A wire shelf lies loose on four clips in a bottle fridge. Staff tug at bottles, and the cold plate behind the shelf must not be hit. This small piece, one on the inner side of each side wire, ties the shelf to its rear clips.

Datum: the side wire's centre, above the middle of the rear clip.
- The wire is 8 mm thick and runs front to back. The part is welded to its side.
- The clip is 16 mm wide, front to back, before coating. Its flat top is 4 mm below the datum, and its sides reach 9 mm down from there.
- The cold plate is 5 mm behind the shelf.
- The two front clips are the same and stand in line with the rear ones, 250 mm nearer the door.
- The shelf, about 1.4 kg, is pushed in from the front without tools and must pass over the clip by itself. Lifting the shelf frees it.
- Damp; coated together with the shelf.
- Four per fridge, 12,000 a year.

The piece has to let the shelf in and then hold it both ways, and a flat profile can do all of that. It is blanked from 2 mm S235 strip, which welds to the wire and takes the same coat.

A notch 17.5 mm wide drops over the 16 mm clip. The 1.5 mm of play leaves room for the coats and keeps the shelf off the cold plate. The prongs reach 6 mm below the clip's top, and the notch's roof stays 1 mm above it, so the wire carries the load and not the stop.

Behind the notch a 25° ramp meets the clip first and lifts the shelf over it. About 7 N rests on the rear, so the push needed is around 5 N. A push alone doesn't bring the shelf past the front clips: the notch drops onto them too, and its front wall stops the shelf there. The shelf's middle is then still 112 mm in front of those clips, so its weight is in the hands anyway; it must be raised 7 mm there, to carry the 6 mm prongs across. The notch's walls are upright: a pull has no slope to climb, and the shelf comes out only when lifted.

The part in FreeCAD (millimetres):

```python
"""Shelf stop. Inside each side wire. Its ramp rides over the rear clip and its notch drops onto it,
so that the shelf neither slides off nor hits the evaporator.
The origin is at the part's mid-thickness, 4.9 mm inward of the wire's centre; y runs to the rear, z up"""

from math import radians, tan
import FreeCAD as App
import Part
from FreeCAD import Vector

CLIP_W = 16
FRAME_WIRE = 8
STOP_T, STOP_NOTCH, STOP_DEPTH, STOP_RAMP = 2, CLIP_W + 1.5, 6, 25

y, top = STOP_NOTCH / 2, FRAME_WIRE / 2 - 1
bottom = -FRAME_WIRE / 2 - STOP_DEPTH
end = y + STOP_T + (-top - bottom) / tan(radians(STOP_RAMP))
points = [(-y - 5, top), (-y - 5, bottom), (-y, bottom), (-y, -top), (y, -top), (y, bottom), (y + STOP_T, bottom),
          (end, -top), (end, top)]
outline = Part.makePolygon([Vector(-STOP_T / 2, py, pz) for py, pz in points + points[:1]])
stop = Part.Face(outline).extrude(Vector(STOP_T, 0, 0))

result = stop
Part.show(result)
```
